- Base of a motor's optical encoder: it holds the spindle in line with the motor shaft. Datum: joint face to the motor's rear bracket, z rearward.
- Rear bracket: spigot 72.93 mm, 4 mm long, with a 1.5 mm O-ring. Two M3 screws at 31 mm radius, 210° and 330°, hold the encoder to it.
- Cover: meets the housing at z = 10 and has a 73 mm recess, 4.2 mm deep, with a 1.5 mm O-ring at its mouth. Its four M3 screws pass at 47 mm radius, at 60° and every 90°.
- Two bearings 8 x 16 x 5 mm, at z = 10 to 15 and 16 to 21; a washer between their outer rings pushes with 17 N.
- The optics' carrier stands at z = 14, centred on a 22 mm boss. Three M2.5 screws at 21.5 mm radius, at 60°, 180° and 300°, reach down to z = 7.2.
- Turning parts: an 18 mm coupling up to z = 6, a 12 mm shaft head up to z = 9.
- About 95 °C, watertight, 30,000 needed yearly.

Alignment decides this part: the spindle's bearings have to be true to the joints on both sides. It is die cast in A380. The rear spigot and the bearing pocket are turned in one chucking, and that spigot then holds the piece while the front recess is bored.

The pocket is 16.02 mm, so the rear bearing can slide under its 17 N washer. A 2 mm lip stops the front one; its 13.5 mm bore clears the 12 mm shaft head by 0.75 mm.

A 3 mm web carries the boss. That is too thin for the M2.5 threads, so 4 mm pads under it give them 7 mm. The same pads stand under the two M3 screws.

Four ears take the cover screws outside both O-rings. Each is cored by a 4 mm wide pocket that leaves a 2.5 mm floor.

The model, in CadQuery:

```python
"""Encoder housing."""

import math
import cadquery as cq

DRAFT = 1  # outside faces of castings and mouldings
CORE_DRAFT = 2.5  # faces that shrink onto a core
STOCK = 0.5  # left on cast faces that are machined
LEAD_IN = 0.5
EDGE = 0.3
SPIGOT_PLAY = 0.07  # off the diameter of the encoder's spigots
CLEARANCE = {2.5: 2.9, 3: 3.4, 4: 4.5}
FLANGE = 90
HALF = FLANGE / 2
SCREW_CIRCLE = 94  # of the cover screws; the motor's tie bolts share it, but end ahead of this part
TIE_ANGLE = 30
COVER_SCREW_ANGLE = 90 - TIE_ANGLE
RIB_Y = 23.5
RIB_W = 9
RIB_ROOT = 30  # ribs start inside the drum
RIB_R = 0.8
EAR_INNER = 13  # where a cover rib slopes back to the drum
EAR_R = 3.5
EAR_CORE_R, EAR_CORE_ANGLE, EAR_CORE_ARC, EAR_CORE_W = 42, 57, 10, 4  # a pocket in each ear of the encoder housing
CORE_FLOOR = 2.5
FLANGE_CORNER_D = 120
FRONT_L = 26
FRAME_AT, FRAME_L = FRONT_L, 44.5
SPIGOT_L = 4
RECESS_L = SPIGOT_L + 0.2
ENCODER_CORD = 1.5
SQUEEZE = 0.24  # share of the cord that is squeezed between the joint's faces
GLAND, GLAND_ANGLE, GLAND_EDGE = 1.2, 20, 0.2  # its floor's width in cords, and the lead-in of its wall
REAR_AT, REAR_L = FRAME_AT + FRAME_L, 30.5
REAR_RIBS = (210, 270, 330)
SEAT_SPIGOT_D = 73
HOUSING_AT, HOUSING_L = REAR_AT + REAR_L, 10
BAND_D, BAND_INSET = 84, 0.8
HOUSING_FLOOR_D, HOUSING_WEB = 66, 3
HOUSING_FACE = HOUSING_L + SPIGOT_L
HOUSING_BOSS_D, HOUSING_LIP_D, HOUSING_LIP = 22, 13.5, 2
HOUSING_PAD_D, HOUSING_PAD_H = 7, 4  # under the web at each screw
HOUSING_SCREW_R = 31
COVER_ROOT_R = 1
ENCODER_BEARING = (8, 16, 5, 10.6)  # 688
ENCODER_SPACER = (8.1, 10, 1)  # bore, outside, thickness; between the inner rings, it sets the preload and the disc's height
FLOAT_PLAY = 0.02  # an outer ring that slides
ENCODER_BEARING_AT = 111
ENCODER_BEARING_2_AT = ENCODER_BEARING_AT + ENCODER_BEARING[2] + ENCODER_SPACER[2]
HUB_AT = ENCODER_BEARING_2_AT + ENCODER_BEARING[2]
BOARD_SCREW_R = 21.5
BOARD_SCREW_ANGLES = (60, 180, 300)
COVER_SCREW = (3, 25, 5.5, 3, 2.5)
HOUSING_SCREW = (3, 20, 5.5, 3, 2.5)
BOARD_SCREW = (2.5, 25, 5, 2.1, 2.7)


def polar(r, angle):
    return r * math.cos(math.radians(angle)), r * math.sin(math.radians(angle))


def slope(length, angle=DRAFT):
    return length * math.tan(math.radians(angle))


def four(circle, angle):
    return [polar(circle / 2, angle + 90 * k) for k in range(4)]


COVER_SCREWS = four(SCREW_CIRCLE, COVER_SCREW_ANGLE)
HOUSING_SCREWS = [polar(HOUSING_SCREW_R, a) for a in REAR_RIBS[::2]]
BOARD_SCREWS = [polar(BOARD_SCREW_R, a) for a in BOARD_SCREW_ANGLES]


def turned(points):
    """A section revolved about z, from (diameter, z) points."""
    return cq.Workplane("XZ").polyline([(d / 2, z) for d, z in points]).close().revolve(360, (0, 0, 0), (0, 1, 0))


def gland_depth(cord):
    return cord * (1 - SQUEEZE)


def recess(d, cord, face, way):
    """The wall of a spigot's recess, from the face inward. The O-ring enters the gland at its mouth freely, and only the screws squeeze it."""
    floor_d, deep = d + 2 * GLAND * cord, gland_depth(cord)
    floor = face + way * deep
    return [(floor_d + 2 * slope(deep, GLAND_ANGLE), face), (floor_d, floor), (d + 2 * GLAND_EDGE, floor), (d, floor + way * GLAND_EDGE), (d, face + way * RECESS_L)]


def spigot(d, face, way, play=SPIGOT_PLAY):
    """The outside of a spigot, from its root to its end."""
    d -= play
    return [(d, face), (d, face + way * (SPIGOT_L - LEAD_IN)), (d - 2 * LEAD_IN, face + way * SPIGOT_L)]


def round_corners(sketch, r, radius):
    """Rounds the corners that lie at r from the axis."""
    return sketch.reset().vertices().filter(lambda v: abs(math.hypot(v.X, v.Y) - r) < 0.01).fillet(radius).reset()


def band_outline():
    """The drum with its four cover ribs."""
    inset = BAND_INSET
    out, far, near = HALF - inset, RIB_Y + RIB_W / 2 - inset, EAR_INNER + inset * (math.sqrt(2) - 1)
    back = HALF - RIB_ROOT - RIB_W
    ear = [(RIB_ROOT, -far), (out, -far), (out, -near), (out - back, back - near), (RIB_ROOT, back - near), (RIB_ROOT, -far)]
    outline = (
        cq.Sketch()
        .circle(BAND_D / 2)
        .push([cq.Location(cq.Vector(0, 0, 0), cq.Vector(0, 0, 1), 90 * k) for k in range(4)])
        .polygon(ear)
        .reset()
        .clean()
    )
    outline = round_corners(outline, math.hypot(out, far), EAR_R)
    outline = round_corners(outline, math.hypot(out, near), RIB_R)
    return round_corners(outline, BAND_D / 2, COVER_ROOT_R)


HOUSING_SEAT = ENCODER_BEARING_AT - HOUSING_AT
HOUSING_END = HUB_AT - HOUSING_AT
HOUSING_FLOOR = HOUSING_FACE - HOUSING_WEB
HOUSING_RECESS_CUT = recess(SEAT_SPIGOT_D, ENCODER_CORD, 0, 1)
HOUSING_OUTER_CUT = [*spigot(SEAT_SPIGOT_D, HOUSING_L, 1), (HOUSING_BOSS_D, HOUSING_FACE), (HOUSING_BOSS_D, HOUSING_END - LEAD_IN), (HOUSING_BOSS_D - 2 * LEAD_IN, HOUSING_END)]
HOUSING_POCKET_D = ENCODER_BEARING[1] + FLOAT_PLAY  # the front ring is bonded in, the rear one slides
HOUSING_POCKET_CUT = [(HOUSING_POCKET_D + 2 * EDGE, HOUSING_END), (HOUSING_POCKET_D, HOUSING_END - EDGE), (HOUSING_POCKET_D, HOUSING_SEAT),
                      (HOUSING_LIP_D, HOUSING_SEAT), (HOUSING_LIP_D, HOUSING_SEAT - HOUSING_LIP - 1)]


def housing_room():
    """What the front half of the die forms inside the encoder housing."""
    seat, nose = RECESS_L - STOCK, HOUSING_SEAT - HOUSING_LIP
    room = turned([
        (0, -STOCK), (SEAT_SPIGOT_D - STOCK, -STOCK), (SEAT_SPIGOT_D - 2 * STOCK, seat),
        (HOUSING_FLOOR_D, HOUSING_FLOOR), (HOUSING_BOSS_D + STOCK, HOUSING_FLOOR), (HOUSING_BOSS_D, nose), (0, nose)])
    room = room.faces(">Z").edges().fillet(COVER_ROOT_R)
    pads = (
        cq.Workplane("XY", origin=(0, 0, HOUSING_FLOOR))
        .pushPoints(BOARD_SCREWS + HOUSING_SCREWS)
        .circle(HOUSING_PAD_D / 2)
        .extrude(-HOUSING_PAD_H, taper=2 * CORE_DRAFT)
    )
    return room.cut(pads)


def ear_pocket():
    inner, outer = EAR_CORE_R - EAR_CORE_W / 2, EAR_CORE_R + EAR_CORE_W / 2
    start, middle, end = (EAR_CORE_ANGLE + EAR_CORE_ARC * share for share in (0, 0.5, 1))
    return (
        cq.Workplane("XY", origin=(0, 0, -STOCK))
        .moveTo(*polar(outer, start))
        .threePointArc(polar(outer, middle), polar(outer, end))
        .tangentArcPoint(polar(inner, end), relative=False)
        .threePointArc(polar(inner, middle), polar(inner, start))
        .tangentArcPoint(polar(outer, start), relative=False)
        .close()
        .extrude(HOUSING_L + STOCK - CORE_FLOOR, taper=CORE_DRAFT)
    )


far = FLANGE_CORNER_D
housing = (
    cq.Workplane("XY", origin=(0, 0, -STOCK))
    .placeSketch(band_outline())
    .extrude(HOUSING_L + STOCK, taper=DRAFT)
    .union(turned([(0, HOUSING_L), *HOUSING_OUTER_CUT, (0, HOUSING_END)]))
    .cut(housing_room())
)
for k in range(4):
    housing = housing.cut(ear_pocket().rotate((0, 0, 0), (0, 0, 1), 90 * k))

housing = (
    housing
    .cut(turned([(0, -1), (far, -1), (far, 0), *HOUSING_RECESS_CUT, (0, RECESS_L)]))
    .cut(turned([(0, HOUSING_END), *HOUSING_POCKET_CUT, (0, HOUSING_POCKET_CUT[-1][1])]))
)

result = (
    housing.faces(">Z").workplane(origin=(0, 0, 0))
    .pushPoints(COVER_SCREWS).hole(CLEARANCE[COVER_SCREW[0]])
    .pushPoints(HOUSING_SCREWS).hole(CLEARANCE[HOUSING_SCREW[0]])
    .pushPoints(BOARD_SCREWS).hole(BOARD_SCREW[0])
)
```
